Background: on a teleoperation master, each arm hangs from a metal stub that is open at the rear. This part closes the stub and covers the sensor of the shoulder-lift joint. Datum: the crossing of the swing axis (x, outwards) and the lift axis (y, to the rear).

Requirements:
- Continue the stub's round shape, 40 mm across, behind the plane y = 0 from x = -62 outwards.
- Fix to two M2 threads in that plane at x = -22.3, z = ±6.5.
- Clear the arm's tongue: its rear face is at y = 20, its head has a radius of 18, its neck is 20 wide, and it swings 188°, between stops 4° inward of straight down and straight up. Their rubber gives 3 mm more when an arm is dropped.
- Clear the sensor board's screw heads, which stand out of the tongue's rear face to y = 21.2, within 11.5 mm of the lift axis.
- Leave a way for a 1.6 mm lead that crosses the lift axis at y = 22.7.
- Stay in front of the wearer's chest, at y = 32.
- Come off with hand tools, for service.
- Fit left and right arms. 400 a year. Only knocks load it.

The lead crosses behind the tongue, outside the stub's 20 mm radius, so the cover needs a bulge there. It rises to y = 25.5 and slopes back from x = -26 until it meets the round, at x = -37 in its middle and x = -47 at its edges. With a 1.3 mm wall, 4.2 mm is left behind the tongue and 3 mm behind the board's screw heads, enough for the 1.6 mm lead to move as the arm swings.

The tongue's room has a radius of 19 and ends at y = 20.5, which leaves 1 mm round the head and 0.5 mm between its rear face and the bulge's side walls. A thin wall round that room keeps the lead in the stub out of the tongue's way.

This hollow has undercuts, so I print it in PA12 powder, with no mould to pay for, and paint it. Two posts carry the screws, with 1.5 mm of plastic under each head. The shape is the same above and below the swing axis, so one part turned over fits the other arm.

The part in build123d (millimetres):

```python
"""Stub cover."""

from functools import cache
from build123d import *

GAP = 0.5  # between links that move past each other
CLEAR = {2: 2.2, 2.5: 2.8, 3: 3.4, 5: 5.5}
COUNTERBORE = {2: 4.2, 2.5: 5.4, 3: 6.4}
SEAT = 1.5
STUB_D, STUB_END_D, STUB_IN, STUB_OUT, STUB_TAPER, STUB_EDGE_R = 40, 38.4, 67, 15.3, 22, 3.5
STUB_ROOT_D, STUB_STEP = 38, 62  # the stub draws in at its inner end
STUB_SCREWS = [(22.3, -6.5), (22.3, 6.5)]
FORK_R = 18.5
J2_REAR = 20
OVERRUN = 15.8  # how far inwards the room reaches for the tongue's neck, with the rubber stops pressed in
POD_R, POD_REAR, POD_SLOPE, POD_EDGE_R, COVER_WALL = 15.3, 25.5, (26, 52), 3, 1.3  # the cover's bulge over the encoder of J2, the lift joint
ALONG_Y = Plane.XZ.location  # spots are (x, z); heights count towards the front
HERE = Location()
ADD, CUT, KEEP = Mode.ADD, Mode.SUBTRACT, Mode.INTERSECT
UP = (Align.CENTER, Align.CENTER, Align.MIN)
FAR = 250


def rounds(d, z0, z1, spots=((0, 0),), mode=ADD, on=HERE, top=None):
    """Bosses or holes from z0 to z1 in a frame; with top, the diameter at z1."""
    with Locations(*[on * Pos(x, y, z0) for x, y in spots]):
        if top:
            Cone(d / 2, top / 2, z1 - z0, align=UP, mode=mode)
        else:
            Cylinder(d / 2, z1 - z0, align=UP, mode=mode)


def slab(x=(-FAR, FAR), y=(-FAR, FAR), z=(-FAR, FAR), mode=ADD, on=HERE):
    """A block between limits."""
    with Locations(on * Pos(sum(x) / 2, sum(y) / 2, sum(z) / 2)):
        Box(abs(x[1] - x[0]), abs(y[1] - y[0]), abs(z[1] - z[0]), mode=mode)


def stub_body(inset=0):
    """The right stub's outer shape."""
    with BuildPart() as body:
        with BuildSketch() as profile:
            Polygon((-STUB_IN, 0), (STUB_OUT - inset, 0), (STUB_OUT - inset, STUB_END_D / 2 - inset), (-STUB_TAPER, STUB_D / 2 - inset), (-STUB_STEP, STUB_D / 2 - inset),
                    (-STUB_IN, STUB_ROOT_D / 2 - inset), align=None)
            fillet(profile.vertices().group_by(Axis.X)[-1].sort_by(Axis.Y)[-1], STUB_EDGE_R - inset)
        revolve(axis=Axis.X)
    return Rot(90, 0, 0) * body.part


def cover_fork(more=0):
    """The room that the arm's tongue swings in, in x and z."""
    with BuildSketch() as outline:
        Circle(FORK_R + GAP + more)
        with Locations((-OVERRUN - more, 0)):
            Rectangle(2 * STUB_D, 2 * STUB_D, align=(Align.MIN, Align.CENTER))
    return outline.sketch


def cover_body(inset=0):
    """The stub's shape with the bulge over J2's encoder, which slopes back into it.."""
    rear, (high, low) = POD_REAR - inset, POD_SLOPE
    with BuildPart() as body:
        with BuildSketch():
            Polygon((-low + 2 * inset, 0), (STUB_D, 0), (STUB_D, rear), (-high + inset / 4, rear), (-low + 2 * inset, POD_R - 3), align=None)
        extrude(amount=STUB_D, both=True)
        with BuildSketch(Plane.XZ):
            SlotCenterPoint((-low / 2, 0), (0, 0), 2 * (POD_R - inset - 0.1))
        extrude(amount=-FAR, mode=KEEP)
        top = body.faces().filter_by(lambda f: f.normal_at().Y > 0.5)
        fillet([e for f in top for e in f.edges() if sum(e in g.edges() for g in top) == 1 and e.center().X > 5 - low], POD_EDGE_R - inset)
        add(stub_body(inset))
    return body.part


@cache
def make_stub_cover():
    """The stub's rear half and J2's rear cheek."""
    screws = [(-x, z) for x, z in STUB_SCREWS]
    with BuildPart() as cover:
        add(cover_body())
        with BuildPart(mode=CUT):
            add(cover_body(COVER_WALL))
            extrude(ALONG_Y * cover_fork(COVER_WALL), amount=-J2_REAR - GAP, mode=CUT)
            rounds(6.4, -FAR, 0, screws, CUT, ALONG_Y)
        slab(x=(-STUB_STEP + 0.2, FAR), y=(0, FAR), mode=KEEP)
        extrude(ALONG_Y * cover_fork(), amount=-J2_REAR - GAP, mode=CUT)
        rounds(CLEAR[2], -FAR, 0, screws, CUT, ALONG_Y)
        rounds(COUNTERBORE[2], -FAR, -SEAT, screws, CUT, ALONG_Y)
    return cover.part


result = make_stub_cover()
```
